Each of a robot's six axes finds its zero when something opaque enters a forked light switch. That something is your part; we need 1,800 a year.

It hangs from the flat underside of a moving carriage. Measure down from that face, and sideways from the fork's centreline. The fork's top is 4.5 mm down and its slot's floor 14 mm down. The slot is 5 mm wide, and the whole fork reaches 6.8 mm to each side and 7 mm along the travel. The carriage passes over it at up to 0.8 m/s. Two M3 threads in the carriage lie 9.5 mm to one side, 8 mm apart along the travel. There is no load but its own inertia. Nothing may touch the fork, the screw heads included.

A small angle is all it takes: a foot against the carriage and a blade in the slot. I cut it from 1.5 mm DC01 steel by laser and bend it once. Steel is opaque, and stiff enough at this length to stay straight at 0.8 m/s.

The blade hangs 12 mm down, so it dips 7.5 mm into the fork and stays 2 mm above its floor. Centred in the 5 mm slot, it has 1.75 mm on each side. It is 16 mm long, more than twice the fork's 7 mm, so the beam stays cut for a clear stretch of travel.

The foot reaches 14 mm sideways, with two 3.4 mm holes. Low button heads under the 1.5 mm foot end about 3.2 mm down, clear of the fork's top at 4.5 mm. The flag is tumbled and zinc plated.

CAD program (build123d, mm):

```python
"""Home flag."""

from build123d import *

SHEET, BEND_R = 1.5, 1.5  # thickness, and radius inside the bend
CLEAR = {3: 3.4, 4: 4.5, 5: 5.5, 6: 6.6, 8: 9.0}  # ISO 273 medium
FLAG_SCREWS = [(-4, 9.5), (4, 9.5)]
FLAG_L = 16
FLAG_FOOT = 14
CUT = Mode.SUBTRACT
HIGH = (Align.CENTER, Align.CENTER, Align.MAX)
WAYS = {"+x": (1, 0, 0), "-x": (-1, 0, 0), "+y": (0, 1, 0), "-y": (0, -1, 0), "+z": (0, 0, 1), "-z": (0, 0, -1)}
ORIGIN = [(0, 0)]


def on(side, level, points=ORIGIN):
    """Places on the face that looks toward side; a point gives the other two coordinates."""
    k = "xyz".index(side[1])
    return [Plane((*p[:k], level, *p[k:]), z_dir=WAYS[side]).location for p in points]


def drill(places, d, depth):
    with Locations(*places):
        Cylinder(d / 2, depth, align=HIGH, mode=CUT)


def outline(corners, plane=Plane.XY):
    """A closed sketch; a third number rounds its corner."""
    turn = sum(a[0] * b[1] - a[1] * b[0] for a, b in zip(corners, [*corners[1:], corners[0]]))
    with BuildSketch() as shape:
        Polygon(*[c[:2] for c in corners[::1 if turn > 0 else -1]], align=None)
        for c in corners:
            if len(c) > 2 and c[2]:
                fillet(shape.vertices().sort_by_distance((*c[:2], 0))[0], c[2])
    return plane * shape.sketch


def folded(line, plane=Plane.XY, r=BEND_R):
    """The section of a bent sheet that lies to the left of the line."""
    points = [Vector(p) for p in line]
    runs = [(b - a).normalized() for a, b in zip(points, points[1:])]
    near, far = [], []
    for p, a, b in zip(points, [runs[0], *runs], [*runs, runs[-1]]):
        q, turn = p + Vector(-a.Y - b.Y, a.X + b.X) * (SHEET / (1 + a.dot(b))), a.cross(b).Z
        radii = (0, 0) if abs(turn) < 1e-9 else (r + SHEET, r) if turn > 0 else (r, r + SHEET)
        near.append((p.X, p.Y, radii[0]))
        far.append((q.X, q.Y, radii[1]))
    return outline(near + far[::-1], plane)


with BuildPart() as part:
    extrude(folded([(FLAG_FOOT, 0), (-SHEET / 2, 0), (-SHEET / 2, -12)], Plane.YZ), FLAG_L / 2, both=True)
    drill(on("+z", 0, FLAG_SCREWS), CLEAR[3], SHEET)

result = part.part
```
